- Job: leads cold refrigerant vapour from an evaporator towards a compressor that sways about 1.5 mm on rubber mounts.
- Datum: the evaporator's mouth, facing left, bore 6.2 mm, free for at least 10 mm. Sizes in mm.
- Far end: upright, open at the top, 126 left, 32 forward and 9 up. A short link with a 6.2 bore slips over its last 10 and carries on to the compressor.
- Obstacles: a box wall 23 left, with a notch for the tube; the compressor's shell, 88 across, centred 84 left and 82 forward; its accumulator, 35 across with its foam, centred 48 left and 32 forward, which sways with it; a back plate 9 behind; the floor 160 below.
- The tube will wear 5 of foam, as it runs at about 5 °C in damp air.
- Pressure up to 12 bar at rest.
- 3,000 a year, joined for life.

Sway is what would break this tube. Run straight to the compressor, it would be short and stiff, and the brazed joints would take the bending. So it leaves the evaporator, hangs down 107 mm, crosses behind the compressor and rises 116 mm to its upright end. That leaves about 330 mm of tube between the joints to flex. Its fatigue life still has to be tested.

It is soft copper, 6 x 0.5 mm, CNC bent. Pressure hardly matters: 1.2 MPa x 5 / (2 x 0.5) = 6 MPa.

There are three bends of 12 mm centre-line radius, twice the diameter. The first comes 38 mm left of the mouth, outside the box wall. The drop stays as far from the back plate as the evaporator's mouth, where the foam still clears the back plate by about 1 mm. The crossing also brings the tube 32 mm forward to meet the link.

Both ends are straight, for 10 mm laps with 0.1 mm of braze gap.

CAD program (CadQuery, mm):

```python
"""Suction tube, placed as in the whole unit: x to the right, y to the back, z up. The evaporator's mouth lies at (2, -10.25, 162.1)."""

from math import radians, sin
import cadquery as cq

SHEET = 1
HEAVY = 1.2
COLD_X = 63
DUCT_LEFT = 1
DECK_Z = 180
HOOD_LEFT = DUCT_LEFT - SHEET - 0.4
HOOD_RIGHT = 124
FAN_SEAT = cq.Vector((HOOD_LEFT + HOOD_RIGHT) / 2, -68, DECK_Z + 2 * SHEET)
TUBE_PITCH = 21
ROW_PITCH = TUBE_PITCH * sin(radians(60))
TUBE_STUB = 5
EVAPORATOR, EVAPORATOR_AT = (6, 110), cq.Vector(COLD_X, FAN_SEAT.y, 153)  # tubes a row, finned length
COMPRESSOR_AT = cq.Vector(-82, -92, HEAVY)
SUCTION_PORT = cq.Vector(36, 50, 170)
PIPE = 6
PIPE_WALL = 0.5
PIPE_R = 12
SOCKET = 10


def route(start, *moves):
    """The corners of the tube; each move names the coordinates that change."""
    corners = [dict(zip("xyz", start.toTuple()))]
    for move in moves:
        corners.append(corners[-1] | move)
    return [tuple(corner.values()) for corner in corners]


def tube_holes(coil):
    """(y, z) of the evaporator's tubes, from its outlet to its inlet: forward along the upper row, back along the lower."""
    upper = [((coil[0] / 2 - 0.25 - i) * TUBE_PITCH, ROW_PITCH / 2) for i in range(coil[0])]
    return upper + [(-y, -z) for y, z in upper]


def mouths(coil, at):
    return [at + cq.Vector(-coil[1] / 2 - SHEET - TUBE_STUB, y, z) for y, z in tube_holes(coil)]


EVAPORATOR_MOUTHS = mouths(EVAPORATOR, EVAPORATOR_AT)
SEATED = cq.Vector(SOCKET, 0, 0)
VAPOUR = EVAPORATOR_MOUTHS[0]
SUCTION_END = COMPRESSOR_AT + SUCTION_PORT
SUCTION_ROUTE = route(VAPOUR + SEATED, {"x": -36}, {"z": 55}, {"x": -124, "y": SUCTION_END.y}, {"z": SUCTION_END.z})
corners = SUCTION_ROUTE
d = PIPE
wall = PIPE_WALL
radius = PIPE_R

path = cq.Wire.makePolygon([cq.Vector(*corner) for corner in corners]).fillet(radius)

result = (
    cq.Workplane("ZY", origin=corners[0])
    .circle(d / 2)
    .circle(d / 2 - wall)
    .sweep(path)
)
```
